If a robot swings past its working range to either side, a buffer on the turning part must meet a fixed stop on the foot's drum. Heights are from the foot's sole, radii from the turning axis.

- Seat: a milled vertical flat on the grey-iron drum, 311 mm from the axis, 139 mm wide, from 85 to 155 mm high, above a ledge that stands 5 mm proud of it. The iron behind is 50 mm thick and may be bored and tapped.
- Buffer: 40 mm across, centred at radius 340 and height 192, arriving sideways.
- The lug that carries it sweeps over everything else at height 172; the turntable's underside is at 238. A bracket under the turntable passes over the stop too: its ribs hang down to 214 at radius 362, and lower still from radius 390 outward.
- Slow contact: 0.2 kJ, taken by the buffer.
- Runaway: 2.7 kJ, once. The stop may be spoilt, but drum and lug must not see more than 150 kN.
- 600 a year.

The stop has to give way before the drum does, so I want a horn that bends. With its draft it averages 30 mm thick in the direction of the blow, and it is 51 deep. The buffer strikes 40 mm above the fillets at the horn's root. With a yield near 300 MPa the horn folds at 51 × 30² / 4 × 300 / 40 = 86 kN, and hardening raises that as it bends. About 22 mm of travel takes up the 2.7 kJ.

That calls for a tough metal, so cast steel and not iron. Sand casting gives horn and 14 mm base plate in one piece with little to machine.

Two M12 screws only clamp it. Round each stands a 29.8 mm spigot, 11 long, in a bore of the drum. At 150 kN each spigot takes half the force plus the couple from the blow's height, about 134 kN in all: acceptable once, as the stop is then replaced. The plate ends at height 147 and the fillets above it at 152, under the lug. On a plate 5 mm higher they would shorten the horn's lever to 35 mm, and it would fold only at 98 kN. Seat and spigots are milled, and the screw heads have spot faces.

A sand casting varies by about 1 mm, so the stop's lower edge is the plate's, at height 88, 3 mm clear of the ledge under the seat. A horn that began at 85 would clear it by only 0.1 mm, and many stops would not sit flat. The horn starts at 98, which leaves its fillet room to end on the plate's flat front. Horn and plate meet in 5 mm fillets all round, because in sharp corners the casting can tear and the horn crack off instead of folding.

CAD program (CadQuery, mm):

```python
"""Axis 1 stop."""

import cadquery as cq

STOCK = 3
SPOT_DEPTH = 1.5  # a screw's seat under the cast skin
M12_CLEAR, M12_SINK = 13.5, 20

STOP_FACE = 311
STOP_HALF = 68
STOP_LOW = 85
STOP_BASE = 14
STOP_BOLTS = [(50, 118), (-50, 118)]
STOP_SPIGOT = 30
STOP_SUNK = 12
STOP_PIN = (STOP_SPIGOT - 0.2, STOP_SUNK - 1)
STOP_PLATE = (-STOP_HALF, STOP_HALF, STOP_LOW + 3, 147, 6)  # clear of the ledge under the seat
STOP_HORN, STOP_REACH = (-16, 16, STOP_LOW + 13, 212, 5), 362
STOP_ROOT = 5  # fillet between horn and plate, so that the horn folds and does not crack off


def block(oblong, start, end, draft, edge):
    """A rounded oblong extruded along X; it narrows toward its end by the draft, and edge rounds that end."""
    y0, y1, z0, z1, r = oblong
    sketch = cq.Sketch().rect(y1 - y0, z1 - z0).vertices().fillet(r).reset()
    return (
        cq.Workplane("YZ", origin=(start, (y0 + y1) / 2, (z0 + z1) / 2))
        .placeSketch(sketch)
        .extrude(end - start, taper=draft)
        .faces(">X")
        .edges()
        .fillet(edge)
    )


def axis_1_stop_outside():
    plate = block(STOP_PLATE, STOP_FACE - STOCK, STOP_FACE + STOP_BASE, 2, 2)
    horn = block(STOP_HORN, STOP_FACE - STOCK, STOP_REACH, 2, 2)
    # the line where the horn meets the plate's front and top
    root = cq.selectors.BoxSelector(
        (STOP_FACE - STOCK - 1, STOP_HORN[0] - 1, STOP_HORN[2] - 1),
        (STOP_FACE + STOP_BASE + 1, STOP_HORN[1] + 1, STOP_PLATE[3] + 1),
        boundingbox=True,
    )
    return plate.union(horn).edges(root).fillet(STOP_ROOT)


face = cq.Workplane("YZ", origin=(STOP_FACE, 0, 0))
machined = face.rect(500, 500).extrude(-STOCK - 1)
spigots = (
    face.pushPoints(STOP_BOLTS)
    .circle(STOP_PIN[0] / 2)
    .extrude(-STOP_PIN[1])
    .faces("<X")
    .edges()
    .chamfer(0.4)
)

result = (
    axis_1_stop_outside()
    .cut(machined)
    .union(spigots)
    .copyWorkplane(cq.Workplane("YZ", origin=(STOP_FACE + STOP_BASE, 0, 0)))
    .pushPoints(STOP_BOLTS)
    .cboreHole(M12_CLEAR, M12_SINK, SPOT_DEPTH)
)
```
